A rover's 3 mm aluminium deck has an opening of 300 × 320 mm over the battery and fuses, and this part closes it. Measured from the opening's centre, the deck has M3 threads at 157.5 mm to each side, in three rows: one in the middle and one 167.5 mm to the front and rear. It is opened between runs to change a fuse or lift out the battery, and must keep falling sand off the electronics. A folded mast lies above, about 80 mm clear of the deck, and cables run near it, so nothing should stick up. Two a year.

Falling sand needs a lid that overlaps, not a pressure seal. So this is a flat sheet of 330 × 350 mm that lies on the deck and covers the opening's edge by 15 mm all round. Fine dust may still creep under it, as there is no gasket.

I take 2 mm 5052, the thinnest common gauge that still hides an M3 countersunk head: its cone needs 1.7 mm. The top is then smooth, 2 mm above the deck, and nothing catches on cables or mast.

Six screws suffice, with one halfway along each long side to keep the edge from lifting. Their centres lie in the middle of the overlap, with 7.5 mm to the hatch's edge. The sheet is laser-cut with rounded corners, then countersunk; it has no bends.

The part in build123d (millimetres):

```python
"""Hatch."""

from build123d import *

CLEARANCE = {3: 3.4, 4: 4.5, 5: 5.5, 6: 6.6, 8: 9}
SUNK_HEAD = 2.24  # ISO 10642, times the thread
DECK_COVER_T = 2
HATCH = (330, 350)
HATCH_LAP = 15
HATCH_SCREWS = [(i * (HATCH[0] - HATCH_LAP) / 2, j * (HATCH[1] - HATCH_LAP) / 2) for i in (-1, 1) for j in (-1, 0, 1)]
CUT = Mode.SUBTRACT


def top(spots, z):
    return [Pos(x, y, z) for x, y in spots]


def turned(*corners, mode=Mode.ADD):
    """Revolves a half section about z. A corner is (radius, z), or (radius, z, chamfer)."""
    points = []
    for k, (r, z, *lead) in enumerate(corners):
        neighbours = (corners[k - 1], corners[(k + 1) % len(corners)])
        points += [tuple(Vector(r, z) + Vector(n[0] - r, n[1] - z).normalized() * lead[0])[:2] for n in neighbours] if lead else [(r, z)]
    with BuildSketch(Plane.XZ) as section:
        Polygon(*points, align=None)
    revolve(section.sketch, Axis.Z, mode=mode)


def sink(places, *section):
    with BuildPart() as cutter:
        turned((0, 0), *section)
    with Locations(*places):
        add(cutter.part, mode=CUT)


def countersunk(places, size, depth):
    r, big = CLEARANCE[size] / 2, SUNK_HEAD * size / 2
    sink(places, (big, 0), (r, r - big), (r, -depth), (0, -depth))


with BuildPart() as hatch:
    with BuildSketch():
        RectangleRounded(*HATCH, HATCH_LAP / 2)
    extrude(amount=DECK_COVER_T)
    countersunk(top(HATCH_SCREWS, DECK_COVER_T), 3, DECK_COVER_T)

result = hatch.part
```
